- Holds a depth camera behind the chest window of a reception robot, and gives the chest shell four fixing points, so that window and lens stay in line.
- Datum: midway between two upright profiles, level with the window's middle.
- Profiles: 20 mm square, centres 40 mm to each side. Their outer faces take M5 slot nuts, 12 mm above and below the datum.
- Camera: its back lies 101 mm ahead of the datum; two M3 threads, 22.5 mm above and below; the lead leaves the middle of its back.
- Chest shell: four bosses ending in the same plane, 21 mm to each side and 27 mm up and down, for 2.9 mm screws driven from behind.
- Load: a hand pushing the chest sideways with 50 N; the camera weighs 70 g.
- Quantity: 1,000 a year.

Camera and shell bear on one plane, and the fixings lie on two faces 100 mm apart. A U of sheet joins them with two bends: its web is the front plane, and its sides lie flat on the profiles.

The sideways push decides the thickness. Each side takes 25 N on a free length of 91 mm, or 2.3 N m. In 2.28 mm aluminium, about 48 mm high where it meets the profile, that is 55 MPa. The sheet is laser-cut and bent, and needs no tool of its own.

The web is 68 mm high, which leaves room round the shell's screws. The sides taper toward the profiles, where only two screws 24 mm apart need metal. A 16 mm hole in the middle of the web passes the camera's lead. All screw holes are plain clearance holes, since the threads are in the neighbours.

The part in build123d (millimetres):

```python
"""Camera bracket. Level with the middle of the chest window at z = 0; y = 0 lies 16 mm ahead of the brief's datum, and -y is forward."""

import math
from build123d import *

WINDOW_Z = 541.5
THIN_T = 2.28
CLEAR = {2.5: 2.9, 3: 3.4, 4: 4.5, 5: 5.5, 6: 6.6}  # ISO 273 clearance holes
PROFILE = 20
SPINE_X = 40
SPINE_Y = 16
SPINE_BACK = SPINE_Y + PROFILE / 2
SPINE_SIDE = SPINE_X + PROFILE / 2
CAMERA_HOLES = 45
BRACKET_Y = -85
BRACKET_H = 68
BRACKET_SIDE = 24
BRACKET_SCREWS = [(s * 21, WINDOW_Z + t * 27) for s in (1, -1) for t in (1, -1)]


def rod(a, b, d, d_end=None):
    """A round bar from a to b, tapered if d_end is given."""
    plane, length = Plane(a, z_dir=Vector(b) - Vector(a)), math.dist(a, b)
    return Solid.make_cylinder(d / 2, length, plane) if d_end is None else Solid.make_cone(d / 2, d_end / 2, length, plane)


def folded(points, t):
    """The section of a sheet along its middle line, with square bends at an inside radius of one thickness."""
    points, sides = [Vector(p) for p in points], []
    for side in (t / 2, -t / 2):
        ways = [(b - a).normalized() for a, b in zip(points, points[1:])]
        lefts = [Vector(-w.Y, w.X) * side for w in ways]
        here, edges = points[0] + lefts[0], []
        for corner, w0, w1, l0, l1 in zip(points[1:], ways, ways[1:], lefts, lefts[1:]):
            start, end = corner - w0 * 1.5 * t + l0, corner + w1 * 1.5 * t + l1
            edges += [Edge.make_line(here, start), Edge.make_tangent_arc(start, w0, end)]
            here = end
        sides.append([*edges, Edge.make_line(here, points[-1] + lefts[-1])])
    a, b = sides
    return Face(Wire([*a, *b, Edge.make_line(a[0] @ 0, b[0] @ 0), Edge.make_line(a[-1] @ 1, b[-1] @ 1)]))


def holes(plane, spots, d, depth=10):
    """Round holes square to a plane, to depth on both sides of it."""
    add([rod(*(tuple(plane.from_local_coords((u, v, w))) for w in (-depth, depth)), d) for u, v in spots], mode=Mode.SUBTRACT)


def mirrored(right):
    """An outline that is alike on both sides of its second axis."""
    return [*right, *((-u, v) for u, v in right[::-1])]


t, side = THIN_T, SPINE_SIDE + THIN_T / 2
with BuildPart() as bracket:
    extrude(folded(mirrored([(side, SPINE_BACK), (side, BRACKET_Y + t / 2)]), t), BRACKET_H / 2, both=True)
    with BuildSketch(Plane.YZ):
        for s in (1, -1):
            Polygon((BRACKET_Y + 20, s * BRACKET_H / 2), (SPINE_BACK, s * BRACKET_H / 2), (SPINE_BACK, s * (BRACKET_SIDE / 2 + 9)), align=None)
    extrude(amount=60, both=True, mode=Mode.SUBTRACT)
    web = Plane.XZ.offset(-BRACKET_Y)
    holes(web, [(x, z - WINDOW_Z) for x, z in BRACKET_SCREWS] + [(0, s * CAMERA_HOLES / 2) for s in (1, -1)], CLEAR[3])
    holes(web, [(0, 0)], 16)
    holes(Plane.YZ, [(SPINE_Y, s * BRACKET_SIDE / 2) for s in (1, -1)], CLEAR[5], 60)

result = bracket.part
```
